- Steadies a long live link where it crosses the top of a transformer's middle coil.
- Datum: the coil's axis, on its flat resin top.
- Link: aluminium, 4.76 mm thick and 25 mm high, on edge, its mid-plane at y = 177 and its lower edge 5 mm above the resin. Its ends are bolted at x = -244 and 272.
- An air duct opens under the link from x = -43 to 43 and must stay clear.
- Another live conductor stands at y = 189 to 194.
- Usable top surface: x = 43 to 80. The saddle is glued to it, and nothing else holds it there.
- Someone may lean on the link sideways with 150 N.
- 400 V, hot air. One per unit, 600 a year.

Unsupported, the link spans 516 mm. Taken as a simple beam, 150 N at its middle bends it to 205 MPa, beyond what hard conductor aluminium bears. A support at x = 62 cuts the longer span to 306 mm and the stress to about 122 MPa. The duct allows little more: the saddle is 30 mm long and begins at x = 47, 4 mm from the opening.

A channel suits the job. Its 5 mm floor sets the link's height, and its walls hold the link upright over 20 of its 25 mm. The groove is 5.5 mm wide, which leaves about 0.4 mm a side for bedding resin. With the push 12.5 mm above the floor, a wall sees 150 × 12.5 / 125 = 15 MPa. The same push, 17.5 mm above the coil's top, tips the saddle on its 30 × 15.5 mm of glue: 150 × 17.5 / 1201 = 2.2 MPa at the edge. An epoxy made for the coil's heat bears that on sanded faces.

Pultruded glass-polyester insulates. The groove is sawn along a solid bar, and the pieces are then cut off. At 15.5 mm wide, it stays about 4 mm clear of the other conductor.

CAD program (OpenSCAD, mm):

```openscad
// Link saddle. The long link stands on its floor, bedded in resin.
// Origin: the middle of the saddle's underside, which stands at x = 62, y = 177 from the coil's axis, on the resin top.

$fn = 96;

SADDLE_L = 30;
SADDLE_W = 15.5;
SADDLE_H = 25;
SADDLE_WALL = 5;

eps = 0.01;

module saddle() {
    difference() {
        translate([-SADDLE_L / 2, -SADDLE_W / 2, 0])
            cube([SADDLE_L, SADDLE_W, SADDLE_H]);
        translate([-SADDLE_L / 2 - eps, -SADDLE_W / 2 + SADDLE_WALL, SADDLE_WALL])
            cube([SADDLE_L + 2 * eps, SADDLE_W - 2 * SADDLE_WALL, SADDLE_H]);
    }
}

saddle();
```
